A toy quadcopter has a foam body sitting on a plastic chassis of about 45 g, and this part keeps the two together when a child lifts the craft by its wings or crashes it. It lies in the open on top of the foam and spans two chassis posts, 28 mm apart and about 3.4 mm across at the top, each with a pilot hole for a 1.7 mm tapping screw with a head 3.2 mm wide and 1.4 mm high. Before tightening, the foam stands 0.6 mm above the posts. The maker needs 400,000 a year.

Foam dents under a screw head, so the clamping force has to be spread. A band 6.6 mm wide joins the two screws and presses on the foam along its whole length.

The underside is flat. As the screws go in, it squeezes the foam by 0.6 mm and then lands on the posts. That gives the worker a hard stop and the foam a set preload.

The band is 1.4 mm thick and can flex with the body; PP stands this without cracking. The ends are round, 8 mm wide and 2.3 mm high. A 4.6 mm recess leaves 1 mm under each screw head and takes in all but 0.1 mm of its height, so little stands out to catch fingers. The upper edges of the ends are rounded to 0.6 mm for the same reason. The part is injection moulded and parts at its flat underside.

The part in CadQuery (millimetres):

```python
"""Strap."""

import cadquery as cq

CLEAR_D = 1.9
STRAP_Y = 14
STRAP_W = 6.6
STRAP_END_D = 8
STRAP_T = 1.4
STRAP_END_H = 2.3
STRAP_FLOOR = 1

ENDS = [(0, STRAP_Y), (0, -STRAP_Y)]

strap = cq.Workplane("XY").rect(STRAP_W, 2 * STRAP_Y).extrude(STRAP_T, taper=3)
bosses = cq.Workplane("XY").pushPoints(ENDS).circle(STRAP_END_D / 2).extrude(STRAP_END_H, taper=3)
strap = strap.union(bosses).edges(">Z").fillet(0.6)

pockets = (
    cq.Workplane("XY")
    .workplane(offset=STRAP_END_H)
    .pushPoints(ENDS)
    .circle(4.6 / 2)
    .extrude(STRAP_FLOOR - STRAP_END_H, taper=3)
)
holes = cq.Workplane("XY").pushPoints(ENDS).circle(CLEAR_D / 2).extrude(STRAP_END_H)
dimple = (
    cq.Workplane("XY")
    .workplane(offset=STRAP_T)
    .center(0, STRAP_Y / 2)
    .circle(1.2 / 2)
    .extrude(-0.5, taper=3)
)

result = strap.cut(pockets).cut(holes).cut(dimple)
```
